A bought plastic holder for a Ø55 cable conduit sits too low on its steel bracket. Something has to lift it.
- Lift: 12 mm.
- Holder: foot 30 × 40 mm, with two M6 inserts 18 mm apart along its 30 mm side, centred.
- Bracket: 5 mm thick, with two matching clearance holes; M6 × 25 screws come from below.
- The conduit moves with the robot and tugs the holder in all directions.
- Water and dust.
- 1,000 a year.

Since the lift is 12 mm and both neighbours are flat, a single piece of 12 mm mild steel plate is enough. Laser cutting gives outline and holes in one go, and there is nothing to bend or mill. Bare mild steel would rust in the water, so the plate is painted black, after the oxide is cleaned off its cut edges so that the paint holds.

The plate measures 40 × 44 mm. It stands out 5 mm past the holder's long sides and 2 mm past the short ones, so the plastic foot is supported everywhere when the conduit tugs. The corners are rounded to 5 mm.

Two plain Ø6.6 holes let the screws pass. After 5 mm of bracket and 12 mm of riser, a 25 mm screw has 8 mm left for the brass inserts, so the riser needs no threads of its own.

CAD program (OpenSCAD, mm):

```openscad
// Holder riser.

$fn = 96;

CLEARANCE_6 = 6.6;
HOLDER_SCREWS = [[-9, 0], [9, 0]];

RISER_THICK = 12;
RISER_SIZE = [40, 44];
RISER_CORNER = 5;

eps = 0.01;

module riser_outline() {
    offset(r = RISER_CORNER)
        offset(delta = -RISER_CORNER)
            square(RISER_SIZE, center = true);
}

module bolt_holes(points, d, depth) {
    for (p = points)
        translate([p[0], p[1], -eps])
            cylinder(d = d, h = depth + 2 * eps);
}

module flat_plate(thick) {
    linear_extrude(height = thick)
        riser_outline();
}

difference() {
    flat_plate(RISER_THICK);
    bolt_holes(HOLDER_SCREWS, CLEARANCE_6, RISER_THICK);
}
```
